When our switch is plugged onto a busway, something has to find the duct's locating slot and then keep the whole unit from sliding along the duct. That is this part's job.

The slot is 12.5 mm along the duct and 4 mm across it. Its centre is 58.5 mm from the middle of the case and 32 mm from the handle end. The part stands on the outside of the case's flat steel back, 1.5 mm thick. The contact jaws reach 32 mm out from that back, and with the case parallel to the duct this part must lead them by at least 10 mm. Assume the fitter misses by a few millimetres at first. Across the duct, the case's hangers and rail guide take the duct's rails between them before this part enters, with 3 mm of play in all. The worst load is a 200 N knock along the duct. The case gets painted after welding. We make 4,000 units a year, with one in each.

An angle does this: a foot on the case and a blade that stands out 46 mm, which leads the jaws by 14 mm. It is 3 mm S355, laser cut, milled at the tip and bent, then spot welded through the foot and painted with the case.

In the slot the blade is 12 x 3 mm, so it has 0.25 mm of play each way along the duct and 0.5 mm across before paint. The last 12 mm taper to a width of 4 mm, which lets the tip enter about 4 mm off centre along the duct. Across the duct a square tip would enter only 0.5 mm off centre, while the play at the rails allows 1.5 mm each way. So both faces of the last 4 mm are bevelled, from 3 mm thick to 0.5 mm at the tip, which gives (4 - 0.5)/2 = 1.75 mm, or 1.65 mm with 0.1 mm of paint on each face.

Near the foot the blade widens to 24 mm. The narrow part starts 16 mm out and its parallel sides end at 34 mm, so 200 N acts on a lever of 18 mm at most. Over 3 x 12²/6 = 72 mm³ that is 50 MPa. The bend at the foot is worse off: there the lever is 34 mm, and the knock twists the 24 x 3 mm section. 200 x 34 = 6,800 N mm over 0.31 x 24 x 3² = 67 mm³ is about 100 MPa of shear. The softest DC01 yields at 0.58 x 140 = 81 MPa and could take a set there, so the part is made of S355, which stands 0.58 x 355 = 206 MPa. The foot is 24 mm wide and reaches 24 mm back, which leaves flat room for the welds.

CAD program (build123d, mm):

```python
"""Duct key. The origin is on the outside of the case's back, 32 from the handle end and 60 from the middle of the case.
x runs along the duct, y from the blade's outer face towards the middle of the case, and the blade stands out towards -z."""

from build123d import *

HEAVY = 3  # of S355, as a knock along the duct twists the bend
KEY_WIDTH = 12
KEY_LENGTH = 46
BEVEL, TIP = 4, 0.5  # length of the tip's bevels, and the thickness that they leave
Y = Vector(0, 1, 0)
Z = Vector(0, 0, 1)


def plate(points, t, plane=Plane.XY):
    """A flat of thickness t; a third number rounds that corner."""
    with BuildPart() as flat:
        with BuildSketch(plane) as outline:
            Polygon(*[p[:2] for p in points], align=None)
            for x, y, r in (p for p in points if len(p) == 3):
                fillet(outline.vertices().sort_by_distance((x, y))[0], r)
        extrude(amount=t, dir=plane.z_dir)
    return flat.part


def flange(corner, out, up, width, t, shape):
    """A square bend of inside radius t and its leg; shape is a height, or an outline from the outside corner."""
    along, half = up.cross(out), width / 2
    outline = shape if isinstance(shape, list) else [(half, shape, t), (-half, shape, t)]
    with BuildPart() as bent:
        with BuildSketch(Plane(Vector(corner) + (up - out) * 2 * t, out, along)):
            Circle(2 * t)
            Circle(t, mode=Mode.SUBTRACT)
            Rectangle(2 * t, 2 * t, align=Align.MIN, mode=Mode.INTERSECT)
        extrude(amount=half, both=True)
        add(plate([(-half, 2 * t), (half, 2 * t), *outline], t, Plane(corner, along, out).offset(-t)))
    return bent.part


half = KEY_WIDTH / 2
side = [(KEY_WIDTH, 12, 2), (half, 16, 2), (half, KEY_LENGTH - 12, 3), (2, KEY_LENGTH, 1.5)]
end, depth = -KEY_LENGTH, (HEAVY - TIP) / 2
bevels = [(0, end + BEVEL), (0, end - 1), (HEAVY, end - 1), (HEAVY, end + BEVEL), (HEAVY - depth, end), (depth, end)]
with BuildPart() as key:
    add(plate([(-KEY_WIDTH, 2 * HEAVY), (KEY_WIDTH, 2 * HEAVY), (KEY_WIDTH, 24, 3), (-KEY_WIDTH, 24, 3)], HEAVY, Plane.XY.offset(-HEAVY)))
    add(flange((0, 0, 0), -Y, -Z, 2 * KEY_WIDTH, HEAVY, side + [(-u, *rest) for u, *rest in reversed(side)]))
    # The bevels find the slot across the duct, within the play at the rails
    add(plate(bevels, 2 * KEY_WIDTH, Plane.YZ.offset(-KEY_WIDTH)), mode=Mode.SUBTRACT)

result = key.part
```
